Two brake resistors at the back of a field carrier get hot enough to burn, and this part keeps fingers, rain and leaves off them while they shed up to 455 W on a long descent. They are 265 x 60 x 30 mm and lie level on the rear of an upright plate, 280 wide and 240 high, 40 mm above and below its centre, which is the datum. Four M5 bolts stand 60 mm to each side and 109.5 mm up and down, with spacers 10 mm long on the plate. Each resistor's lead leaves 15 mm off the plate, the upper one to the right and the lower to the left, in a grommet for a 12 mm hole. Cables pass 127 mm above the datum. One per carrier, 100 a year.

Hot air has to leave at the top while little rain gets in. So the roof is shut, and the air escapes through the 8 mm gap that the spacers keep between the plate and the upper flange. Rain that falls into this gap can drain out below. Fresh air enters through the same gap at the bottom, four slots in the floor and 28 in the back. The slots are 6 mm wide to keep fingertips off: ISO 13857 reckons with a reach of 10 mm through such a slot, and the resistors lie 16.5 mm behind the back's outer face and 18 mm above the floor's. Slots of 8 mm would let a fingertip in by 20 mm, on to the resistors. At 6 mm the slots together still open 117 cm2, five times the upper gap's 22 cm2.

The flanges stand 8 mm from the plate, where the standard reckons with a reach of 20 mm, and the resistors lie 50 mm in. Through a gap of 10 mm it would be 80 mm. So the four spacers between plate and hood have to be 8 mm long instead of 10, and this is asked of the designer who chooses them. The hood would also go on with the 10 mm ones, but then a finger could reach the resistors. The flanges come no closer, since the hot air leaves there and the 2 mm already take a fifth of its way out.

The hood is folded from one blank of 1.5 mm 5052 aluminium and anodised black, since paint would suffer in the heat. It measures 295 x 176 mm and leaves 15 mm of air behind the resistors and 13.5 mm at their ends. Flanges above and below carry the bolt holes and end 120 mm from the centre, under the cables. The sides run forward to the plate's face and have one 12 mm lead hole each. Cut edges are broken by 0.3 mm.

CAD program (build123d, mm):

```python
"""Heat shield, drawn from the middle of the heat plate's rear face with x to the right, y up and z toward the rear: a shut roof, a slotted back and floor, and two sides that end level with that face, outside the plate's edges."""

from build123d import *

SIDES = (-1, 1)  # left, right; or below, above
X = Vector(1, 0, 0)
Z = Vector(0, 0, 1)
CLEAR = {3: 3.4, 4: 4.5, 5: 5.5, 6: 6.6, 8: 9, 10: 11, 12: 13.5}  # ISO 273, medium
EDGE_BREAK = 0.3  # on the cut edges of pieces that are too large for the tumbler
BELT_T = 10
TREAD_H = 14
WHEEL_R = 72
AXLE_Z = TREAD_H + BELT_T + WHEEL_R
CROSS = 40
RAIL = 25
LOWER_Z, UPPER_Z = AXLE_Z + (CROSS + RAIL) / 2, 347.5
RESISTOR = (265, 60, 30)
RESISTOR_STEP = 80
HEAT_H = 240
HEAT_GAP = 8  # from the plate to the flanges, the length of the spacers there; through 10 a finger would reach the resistors
HEAT_BOLT_Y = 60
HEAT_Z = (LOWER_Z + UPPER_Z) / 2
HOOD_W, HOOD_H, HOOD_DEPTH, HOOD_T, LEAD_HOLE = 295, 176, 45, 1.5, 12
VENT_W, VENT_L, VENT_STEP, VENTS, DRAIN_L, DRAIN_STEP, DRAINS = 6, 64, 18, 14, 48, 60, 4  # slots no wider than 6 keep fingertips off the resistors


def side_plane(y=0):
    """Sketches in x and z; extrudes toward -y."""
    return Plane.XZ.offset(-y)


def rod(d, start, way, length):
    return Solid.make_cylinder(d / 2, length, Plane(start, z_dir=way))


def folded(plane, points, t, width, radius=None):
    """Sheet folded along the middle line through points, width long from the plane; the inside radius is t if none is given."""
    with BuildPart() as p:
        with BuildSketch(plane):
            with BuildLine() as line:
                FilletPolyline(*points, radius=(radius or t) + t / 2)
            trace(line.edges(), line_width=t)
        extrude(amount=width)
    return p.part


def brushed(sheet, t):
    """A sheet piece with its cut edges broken on both sides, round holes apart."""
    cut_faces = sheet.faces().filter_by(lambda face: 2 * face.area < t * face.outer_wire().length)
    cut_edges = cut_faces.edges().filter_by(lambda edge: not edge.is_closed)
    return chamfer([edge for face in sheet.faces() if face not in cut_faces for edge in face.edges() if edge in cut_edges], EDGE_BREAK)


HEAT_BOLTS = [(a * HEAT_BOLT_Y, b * (UPPER_Z - HEAT_Z)) for a in SIDES for b in SIDES]
HOOD_VENTS = [((k - (VENTS - 1) / 2) * VENT_STEP, e * RESISTOR_STEP / 2) for k in range(VENTS) for e in SIDES]
HOOD_DRAINS, HOOD_DRAIN_Z = [(k - (DRAINS - 1) / 2) * DRAIN_STEP for k in range(DRAINS)], (HEAT_GAP + HOOD_DEPTH) / 2

t, x, y, back, foot = HOOD_T, (HOOD_W - HOOD_T) / 2, (HOOD_H - HOOD_T) / 2, HOOD_DEPTH + HOOD_T / 2, HEAT_GAP + HOOD_T / 2
half = [(HEAT_H / 2, foot), (y, foot), (y, back)]
with BuildPart() as p:
    add(folded(Plane.YZ.offset(2 * t - HOOD_W / 2), [*half, *[(-u, v) for u, v in half[::-1]]], t, HOOD_W - 4 * t))
    add(folded(side_plane(HOOD_H / 2 - 2 * t), [(-x, 0), (-x, back), (x, back), (x, 0)], t, HOOD_H - 4 * t))
    with BuildSketch(Plane.XY.offset(HOOD_DEPTH)), Locations(*HOOD_VENTS):
        SlotOverall(VENT_L, VENT_W, rotation=90)
    extrude(amount=t, mode=Mode.SUBTRACT)
    with BuildSketch(side_plane(t - HOOD_H / 2)), Locations(*[(u, HOOD_DRAIN_Z) for u in HOOD_DRAINS]):
        SlotOverall(DRAIN_L, VENT_W)
    extrude(amount=t, mode=Mode.SUBTRACT)
    add([rod(CLEAR[5], (*c, HEAT_GAP), Z, t) for c in HEAT_BOLTS], mode=Mode.SUBTRACT)
    add([rod(LEAD_HOLE, (e * HOOD_W / 2, e * RESISTOR_STEP / 2, RESISTOR[2] / 2), -e * X, t) for e in SIDES], mode=Mode.SUBTRACT)

result = brushed(p.part, t)
```
